The waist of a magnetic building-block robot is a hollow drum between base and chest, made in a front and a back half. Design the front one. Datum: centre of the lower face, y up, seam at z = 0.

- Below, it turns on a flat 17 mm wide and 27 mm long. Above, at y = 26, the chest's flat foot, 30 mm across, turns on it. Both turn endlessly, and children also stack the waist upside down.
- Each end needs a roller magnet, 7 mm across and 8 mm long, axis along z, free to roll within 2 mm of the face but never to get out.
- The back half repeats the outline. It has a step 0.7 mm deep, 0.5 mm in from the outside, and hexagon sockets 2.15 mm across flats at (±9.5, 14). Its two cells, 7.4 mm wide and 4.2 mm deep from the seam, take half of each magnet's length, with the axes at y = 5.45 and 20.55.
- 110 N may press down through the drum.
- The closed waist must not fit inside a gauge of 31.7 mm bore.
- The moulds have no side actions.

The gauge sets the width. The drum is 33.7 mm across near its top, and a circle that size cannot enter a 31.7 mm bore at any tilt.

It is injection moulded in ABS. Parting the drum through its axis lets the groove and foot bead release without a slide.

Walls are 1.6 mm. At the groove, 26.6 mm across, 110 N gives 110 / (3.14 x 25 x 1.6) = 0.9 MPa on average.

Draft makes the end faces fall away from the seam, and such a face could rock on its middle. A channel 12 mm wide and 0.15 mm deep therefore crosses each end, which bears on the cheeks beside it. The rollers lie in 7.4 mm cells right behind the wall, 1.75 mm from the contact face.

Two pins, 2.2 mm across and 6.3 mm long, press into the sockets. A tongue with a 0.5 mm weld ridge closes the rim and runs round both cells.

CAD program (build123d, mm):

```python
"""Waist front."""

from math import cos, radians, sin, sqrt
from build123d import *

WALL = 1.6  # round the seam, and over the magnets too
RIB = 1.0
FINE_DRAFT = 0.6  # on ribs, in bores and on the faces where blocks meet
ROOT_R = 0.5  # inside corners
POST_ROOT_R = 0.25
LEAD_IN = 0.3  # on every pin, socket and magnet cell
REACH = 25  # deeper than any half
LAND = 2.5  # a contact face is square for this far each side of the seam
RELIEF_DEPTH = 0.15
SEAT_RELIEF = 12
LIP = 0.5  # outside the step
STEP_DEPTH = 0.7
SEAM_PLAY = 0.1  # a side
RIDGE, RIDGE_FLANK = 0.5, 0.3  # height, and run of each flank
WELD_FILM = 0.1
TONGUE_WIDTH = WALL - LIP - SEAM_PLAY
TONGUE_HEIGHT = STEP_DEPTH - WELD_FILM
PIN_D = 2.2
PIN_GRIP = 0.05  # over the socket's flats, which it crushes
PIN_LENGTH = 6.3
SOCKET_AF = PIN_D - PIN_GRIP
SOCKET_BOSS_D = 4.2
ROLLER_D, ROLLER_LENGTH = 7, 8
MAGNET_PLAY = 0.4
ROLLER_BORE = ROLLER_D + MAGNET_PLAY
ROLLER_DEPTH = RELIEF_DEPTH + WALL + ROLLER_BORE / 2  # from a contact face to the roller's axis
WAIST_H = 26
WAIST_TOP_D, WAIST_TOP_R = 34, 1.3
WAIST_STEP_D, WAIST_STEP_Z, WAIST_STEP_R = 30.5, 8.5, 2
WAIST_GROOVE_D, WAIST_GROOVE_R = 26, 0.8
BEAD_D, BEAD_Z, BEAD_R = 28.5, 3.2, 4
WAIST_POST = (9.5, 14)
WAIST_ROLLERS = [(0, ROLLER_DEPTH), (0, WAIST_H - ROLLER_DEPTH)]


def pair(place):
    x, y = place
    return [(x, y), (-x, y)]


def grown(outline, by):
    with BuildSketch() as larger:
        add(outline)
        if by:
            offset(amount=by, kind=Kind.ARC)
    return larger.sketch


def inset(outline, by):
    return grown(outline, -by)


def band(outline, start, end):
    """The strip that runs round an outline between two distances from it."""
    with BuildSketch() as strip:
        add(grown(outline, end))
        add(grown(outline, start), mode=Mode.SUBTRACT)
    return strip.sketch


def circles(places, d):
    with BuildSketch() as sketch:
        with Locations(*places):
            Circle(d / 2)
    return sketch.sketch


def rectangles(places, width, height, z=0):
    with BuildSketch(Plane.XY.offset(z)) as sketch:
        with Locations(*places):
            Rectangle(width, height)
    return sketch.sketch


def columns(sketch, height):
    """A post or rib on each face of the sketch; it widens toward the shell by the draft."""
    solids = []
    for face in sketch.faces():
        with BuildPart() as column:
            extrude(face, amount=height)
            draft([wall for wall in column.faces() if abs(wall.normal_at().Z) < 0.5], Plane(face), -FINE_DRAFT)
        solids.append(column.part)
    return solids


def alcoves(rollers, ways):
    """The plan of a cell for each roller: round behind it, and open along its way to the wall that closes it."""
    with BuildSketch() as plan:
        for place, way in zip(rollers, ways):
            SlotCenterPoint(Vector(place) + Vector(way) * ROLLER_BORE / 2, place, ROLLER_BORE)
    return plan.sketch


def roller_stops(rollers, length, sideways=False):
    """Half a roller's length lies in each half, and ends on a rib that runs from the wall to the back of its cell."""
    size = (ROLLER_BORE + RIB, RIB) if sideways else (RIB, ROLLER_BORE + RIB)
    return columns(rectangles(rollers, *size, z=(length + MAGNET_PLAY) / 2), REACH)


def hollowed(skin, room, cells, stops, posts, pinned):
    """The shell of a half with its cell walls and its posts or socket bosses, all ending at the seam."""
    with BuildPart() as hollow:
        add(room)
        add(columns(circles(posts, PIN_D if pinned else SOCKET_BOSS_D), REACH), mode=Mode.SUBTRACT)
        add(columns(band(cells, 0, RIB), REACH), mode=Mode.SUBTRACT)
        add(stops, mode=Mode.SUBTRACT)
        floors = hollow.faces().group_by(Axis.Z)[-1].filter_by(Plane.XY)
        if floors:
            fillet([edge for floor in floors for root in floor.inner_wires() for edge in root.edges()], POST_ROOT_R)

    with BuildPart() as shell:
        add(skin)
        add(hollow.part, mode=Mode.SUBTRACT)
        if not pinned:
            add(sockets(room, posts), mode=Mode.SUBTRACT)
    return shell.part


def sockets(room, posts):
    """Hexagon bores that end on the shell's inner face."""
    with BuildPart() as bores:
        with BuildSketch():
            with Locations(*posts):
                RegularPolygon(SOCKET_AF / 2, 6, major_radius=False)
        extrude(amount=REACH, taper=FINE_DRAFT)
        add(room, mode=Mode.INTERSECT)
    return bores.part


def seam_face(part, z):
    """The face in which the wall and the cells end."""
    return part.faces().filter_by(Plane.XY).filter_by_position(Axis.Z, z - 0.01, z + 0.01).sort_by(SortBy.AREA)[-1]


def mouths(face, cells):
    """The edges of the cells' openings in that face."""
    openings = [wire for wire in face.inner_wires() if any(cell.is_inside(Face(wire).center().project_to_plane(Plane.XY)) for cell in cells.faces())]
    return [edge for wire in openings for edge in wire.edges()]


def with_pins(shell, inside, cells, posts):
    """Adds the tongue with its weld ridge, and a pin on each post; inside is the wall's inner edge."""
    with BuildPart() as tongue:
        with BuildSketch() as plan:
            add(seam_face(shell, 0))
            add(grown(inside, TONGUE_WIDTH), mode=Mode.INTERSECT)
        extrude(plan.sketch, amount=TONGUE_HEIGHT, dir=(0, 0, -1))
        if edges := mouths(seam_face(tongue.part, -TONGUE_HEIGHT), cells):
            chamfer(edges, LEAD_IN)
    with BuildPart() as ridge:
        with BuildSketch():
            add(band(inside, LEAD_IN, TONGUE_WIDTH))
            add(band(cells, LEAD_IN, RIB))
            add(grown(inside, TONGUE_WIDTH), mode=Mode.INTERSECT)
        extrude(amount=-(TONGUE_HEIGHT + RIDGE))
        tip = ridge.faces().sort_by(Axis.Z)[0]
        chamfer(tip.edges(), RIDGE_FLANK, RIDGE, reference=tip)
    with BuildPart() as half:
        add(shell)
        add(tongue.part)
        add(ridge.part)
        extrude(circles(posts, PIN_D), amount=-PIN_LENGTH, taper=FINE_DRAFT)
        chamfer(half.edges().group_by(Axis.Z)[0], LEAD_IN)
    return half.part


def with_sockets(shell, inside, cells, posts):
    """Cuts the step that takes the tongue, and a lead-in into each cell and socket."""
    with BuildPart() as half:
        add(shell)
        extrude(grown(inside, WALL - LIP), amount=STEP_DEPTH, dir=(0, 0, 1), mode=Mode.SUBTRACT)
        edges = mouths(seam_face(half.part, STEP_DEPTH), cells)
        chamfer([edge for edge in edges if not edge.is_closed], LEAD_IN)
        round_cells = [(edge.arc_center, edge.radius) for edge in edges if edge.is_closed]
        for centre, r in round_cells + [((x, y, STEP_DEPTH), PIN_D / 2) for x, y in posts]:
            with Locations(centre):
                Cone(r + LEAD_IN, r - LEAD_IN, 2 * LEAD_IN, align=(Align.CENTER, Align.CENTER, Align.MIN), mode=Mode.SUBTRACT)
    return half.part


def seamed(shell, inside, cells, posts, pinned):
    return (with_pins if pinned else with_sockets)(shell, inside, cells, posts)


def drafted(part, faces, land=LAND):
    """Leans flat faces, each given by a point in the seam and its outward way, by their draft beyond the land."""
    lean = radians(FINE_DRAFT)
    with BuildPart() as trimmed:
        add(part)
        for (x, y), (out_x, out_y) in faces:
            split(bisect_by=Plane((x, y, land), z_dir=(out_x * cos(lean), out_y * cos(lean), sin(lean))), keep=Keep.BOTTOM)
    return trimmed.part


def half_turn(outline):
    """Half a body of revolution about y."""
    with BuildSketch() as section:
        add(outline)
        split(bisect_by=Plane.YZ, keep=Keep.BOTTOM)
    with BuildPart() as part:
        revolve(section.sketch, axis=Axis.Y, revolution_arc=180)
    return part.part


def seated(body, seats):
    """Makes contact faces of a half's flat ends, each given by its height and its outward way."""
    with BuildPart() as part:
        add(body)
        add(columns(rectangles([(0, y) for y, _ in seats], SEAT_RELIEF, 2 * RELIEF_DEPTH), REACH), mode=Mode.SUBTRACT)
    return drafted(part.part, [((0, y), (0, way)) for y, way in seats])


def drum_room(outline, height):
    """The wall's inner edge and the room of a half drum with a contact face at each end."""
    with BuildSketch() as sunk:
        add(outline)
        add(rectangles([(0, 0), (0, height)], 2 * REACH, 2 * RELIEF_DEPTH), mode=Mode.SUBTRACT)
    inside = grown(inset(sunk.sketch, WALL + ROOT_R), ROOT_R)
    skin = RELIEF_DEPTH + WALL
    return inside, drafted(half_turn(inside), [((0, skin), (0, -1)), ((0, height - skin), (0, 1))], land=0)


pinned = True

bead_x = BEAD_D / 2 - BEAD_R
foot = (bead_x + sqrt(BEAD_R**2 - BEAD_Z**2), 0)
groove = (WAIST_GROOVE_D / 2, BEAD_Z + sqrt(BEAD_R**2 - (WAIST_GROOVE_D / 2 - bead_x) ** 2))
step = (WAIST_STEP_D / 2, WAIST_STEP_Z)
top = (WAIST_TOP_D / 2, WAIST_H)
with BuildSketch() as outline:
    with BuildLine():
        ThreePointArc(foot, (BEAD_D / 2, BEAD_Z), groove)
        Polyline(groove, step, top, (0, WAIST_H), (0, 0), foot)
    make_face()
    for corner, radius in ((groove, WAIST_GROOVE_R), (step, WAIST_STEP_R), (top, WAIST_TOP_R)):
        fillet(outline.vertices().sort_by_distance(corner)[0], radius)
    mirror(about=Plane.YZ)
skin = seated(half_turn(outline.sketch), [(0, -1), (WAIST_H, 1)])
inside, room = drum_room(outline.sketch, WAIST_H)

posts = pair(WAIST_POST)
cells = alcoves(WAIST_ROLLERS, [(0, -1), (0, 1)])
shell = hollowed(skin, room, cells, roller_stops(WAIST_ROLLERS, ROLLER_LENGTH), posts, pinned)

result = seamed(shell, inside, cells, posts, pinned)
```
